This axle brings a crawler's motor torque to one wheel and to two chain sprockets. Distances run inward from its wheel end.

- 0 to 13 mm: the wheel's hexagonal socket, 10.02 mm across flats. The wheel bears on the end face and is held by a central M5 screw.
- 15.9 to 22.1 mm: two rubber seals for a 12 mm shaft, 11.54 mm inside when fitted. The wheel end passes through them at assembly.
- 25 to 31 and 44.5 to 50.5 mm: ball bearings, 12 mm bore, inner ring shoulder 15.8 mm.
- 50.5 to 95 mm: two sprockets and a bevel wheel, 12 mm bores, keyways for a 4 mm key. The axle must keep them from sliding inward.
- 97.5 to 102.5 mm: end bearing, 12 mm bore. Another axle begins at 103.5 mm.
- Load: 7 N m torque, with 6 N m bending at the sprockets.
- Wet sewage outside; 240 a year.

Sewage reaches the wheel end, so the axle is 316 stainless, turned from both ends. The seals' track is ground.

A 15 mm collar between the two main bearings locates them. One keyway, 40 mm long, drives all three hubs. A clip groove begins 0.1 mm beyond the last hub, so the clip goes in as long as the three hubs together are no more than 0.1 mm over length. The axle ends at 102.5 mm, flush with the end bearing.

The keyed part is the weak section. Counted as a 9.5 mm round, it sees 71 MPa in bending and 42 MPa in torsion, moderate for this steel.

The hexagon is 9.9 mm across flats, to slide into every 10.02 mm socket. Its corners are turned down to 11.3 mm, so they pass the seals without touching, and a shallow ramp then opens the seals onto the 12 mm track.

The part in OpenSCAD (millimetres):

```openscad
// Middle axle. z = 0 is its wheel end, and inward is -z. WHEEL_FACE, AXLE_END and the names in _X count from the crawler's centre plane, 103 mm inward of that end.

$fn = 96;

TAP_DRILL = 4.2;
LEAD_IN = 0.5;
PRESS = 0.01;
SLIDE = 0.02;
AXLE_BEARING = [12, 24, 6, 15.8, 21];  // 6901
AXLE_CLIP = [9, 18.5, 1.1];
HUB_DISC = 5;
WHEEL_FACE = 108;
FLANGE_L = 13;
WHEEL_HEX = 10;
HEX_PLAY = 0.1;  // off the axle's flats, so that every broached flange slides onto every milled hexagon
AXLE_D = AXLE_BEARING[0];
AXLE_COLLAR = 15;
AXLE_END = WHEEL_FACE - HUB_DISC;
INNER_BEARING_X = 52.5;
OUTER_BEARING_X = 72;
CROWN_X = 8;
CENTRE_WEB = 1;
CLIP_ROOM = 0.1;  // between each axle's clip and its hubs, so that the clip goes in if they are together up to 0.1 over length
CLIP_X = CROWN_X - CLIP_ROOM;  // the clip's face toward the hubs
AXLE_TAIL = CLIP_X - CENTRE_WEB / 2;  // the middle axle runs on into the centre bearing
AXLE_LEAD_IN = 1;
HEX_BLANK = 11.3;  // the hexagon passes through the seals untouched, and a ramp of 20 degrees opens them
SEAL_RAMP = 0.9;
KEY_W = 4;
KEY_SUNK = 2.5;
LONG_KEY_L = 40;
KEY_X = (CROWN_X + INNER_BEARING_X) / 2;
AXLE_THREAD = [5, 12.5, 15];
eps = 0.01;


// A turned piece, from the [diameter, z] of its half section.
module turned(points) {
    rotate_extrude()
        polygon([for (p = points) [p[0] / 2, p[1]]]);
}

// A blind tapped hole.
module thread(size, length, hole) {
    translate([0, 0, -length])
        cylinder(d = size, h = length + eps);
    translate([0, 0, -hole])
        cylinder(d = TAP_DRILL, h = hole + eps);
}

module hexagon(key) {
    circle(r = key / 2 / cos(30), $fn = 6);
}

module slot(length, width) {
    hull()
        for (y = [-1, 1] * (length - width) / 2)
            translate([0, y])
                circle(d = width);
}

module axle_blank() {
    clip = CLIP_X - AXLE_END;
    width = AXLE_BEARING[2];
    collar = [INNER_BEARING_X + width - AXLE_END, OUTER_BEARING_X - AXLE_END];
    groove = clip - AXLE_CLIP[2] - 0.05;
    slide = AXLE_D - SLIDE;
    seat = AXLE_D + PRESS;
    tail = clip - AXLE_TAIL;

    turned([
        [0, 0],
        [HEX_BLANK - 2 * LEAD_IN, 0],
        [HEX_BLANK, -LEAD_IN],
        [HEX_BLANK, -FLANGE_L],
        [slide, -FLANGE_L - SEAL_RAMP],
        [slide, collar[1] + width],
        [seat, collar[1] + width - LEAD_IN],
        [seat, collar[1]],
        [AXLE_COLLAR, collar[1]],
        [AXLE_COLLAR, collar[0]],
        [seat, collar[0]],
        [seat, collar[0] - width + LEAD_IN],
        [slide, collar[0] - width],
        [slide, clip],
        [AXLE_CLIP[0], clip],
        [AXLE_CLIP[0], groove],
        [slide, groove],
        [slide, tail + AXLE_LEAD_IN],
        [slide - 2 * AXLE_LEAD_IN, tail],
        [0, tail]
    ]);
}


difference() {
    axle_blank();

    // flats of the wheel's hexagon
    translate([0, 0, -FLANGE_L])
        linear_extrude(FLANGE_L + eps)
            difference() {
                circle(d = AXLE_D);
                hexagon(WHEEL_HEX - HEX_PLAY);
            }

    // keyway
    translate([AXLE_D / 2 - KEY_SUNK, 0, KEY_X - AXLE_END])
        rotate([90, 0, 90])
            linear_extrude(KEY_SUNK + eps)
                slot(LONG_KEY_L, KEY_W);

    thread(AXLE_THREAD[0], AXLE_THREAD[1], AXLE_THREAD[2]);
}
```
